The free end of a pump shaft needs a bearing that runs in sea water at 7,500 rpm under about 5 N of side load, and the same part closes off the hub it sits in so that the jet leaves smoothly. From the front face of that fixed nylon hub, aft positive, the shaft's journal is 4.35 mm across up to 13.5 mm; ahead of -2.5 mm it is an M6 thread. The hub is 20 mm outside and 19.5 mm long, with a bore tapering from 11.8 mm in front to 12.2 mm behind, and it swells when wet. The turning impeller ends at -4.5 mm, and guard bars cross the outlet at 55 mm. Two go into every craft, 2,000 a year.

Water is the only lubricant, so the bush is a plain bearing in acetal, which slides well and hardly swells. The bore is turned to 4.5 mm, 0.15 mm over the journal. The shank is 0.07 to 0.08 mm larger than the hub's bore, and pressing it in closes the bearing by 0.03 to 0.04 mm, so about 0.11 mm of play is left until the hub swells. Pressure is 5 / (4.35 × 13.5) = 0.09 MPa at 1.7 m/s, light duty for wetted acetal. The bore is blind, so water enters only from the front; wear there should be watched.

Turning makes bore, shank and groove in one chucking, so the bearing runs true to its seat. The tapered shank wedges into the hub from behind until a 20 mm shoulder stops it. The wet hub will grow and loosen that grip, so the shank passes through and has a groove for a size 10 E-clip in front. It ends 0.8 mm short of the impeller, with a 7 mm mouth that clears the M6 thread.

Behind the shoulder, after 6 mm of straight, a cone narrows from 20 to 5 mm and ends at 45.5 mm, well before the guard bars.

The part in build123d (millimetres):

```python
"""Tail bush. The water-lubricated bearing of the shaft's end, and the hub's tail cone; an E-clip keeps it in when the wet hub swells.

z runs aft; the hub's front face lies at z = 244 (DUCT_END).
"""

import math
from build123d import *

DUCT_END = 244
REGISTER_H = 2.5
HUB_R = 10
STATOR_L = 22
BUSH_D = 12
TAIL_L = 26
E_CLIP_GROOVE_D = 10
E_CLIP_T = 1.2
E_CLIP_PLAY = 0.2
E_CLIP_COLLAR = 2.3
JOURNAL_D = 4.5
JOURNAL_L = 16
NOZZLE_Z = DUCT_END + STATOR_L


def tan(degrees):
    return math.tan(math.radians(degrees))


def half_section(*points):
    """The sketch of a round piece from points (radius, z), to revolve about Z."""
    with BuildSketch(Plane.XZ) as section:
        Polygon(*points, align=None)
    return section.sketch


def tapped(diameter, pitch, depths):
    """A blind hole down from z = 0, with its drill's point; here the smooth bearing bore and the narrower drilled end beyond it, without a thread."""
    core, (thread, drill) = (diameter - pitch) / 2, depths
    with BuildPart() as hole:
        revolve(half_section((0, 0), (diameter / 2, 0), (diameter / 2, -thread), (core, -thread), (core, -drill), (0, -drill - core * tan(31))), axis=Axis.Z)
    return hole.part


BUSH_SHOULDER, BUSH_DEEP = NOZZLE_Z - REGISTER_H, (JOURNAL_L + 1, JOURNAL_L + 3)
E_CLIP_Z = DUCT_END - E_CLIP_PLAY - E_CLIP_T
BUSH_GROOVE, BUSH_NOSE, BUSH_MOUTH_D = (E_CLIP_Z, E_CLIP_Z + E_CLIP_T + 0.05), E_CLIP_Z - E_CLIP_COLLAR, 7
BUSH_SHANK = [(BUSH_D / 2 - 0.5, BUSH_NOSE), (BUSH_D / 2 - 0.2, BUSH_NOSE + 0.3), (BUSH_D / 2 - 0.2, DUCT_END), (BUSH_D / 2 - 0.06, DUCT_END + 0.6),
              (BUSH_D / 2 + 0.14, BUSH_SHOULDER), (HUB_R, BUSH_SHOULDER)]
TAIL_CONE = [(HUB_R, BUSH_SHOULDER + 6), (2.5, BUSH_SHOULDER + TAIL_L)]

with BuildPart() as bush:
    revolve(half_section((0, DUCT_END), (BUSH_MOUTH_D / 2, DUCT_END), (BUSH_MOUTH_D / 2, BUSH_NOSE), *BUSH_SHANK, *TAIL_CONE, (0, TAIL_CONE[-1][1])), axis=Axis.Z)
    with BuildSketch(Plane.XY.offset(BUSH_GROOVE[0])):
        Circle(BUSH_D)
        Circle(E_CLIP_GROOVE_D / 2, mode=Mode.SUBTRACT)
    extrude(amount=BUSH_GROOVE[1] - BUSH_GROOVE[0], mode=Mode.SUBTRACT)
    with Locations(Location((0, 0, DUCT_END), (180, 0, 0))):
        add(tapped(JOURNAL_D, 0.2, BUSH_DEEP), mode=Mode.SUBTRACT)

result = bush.part
```
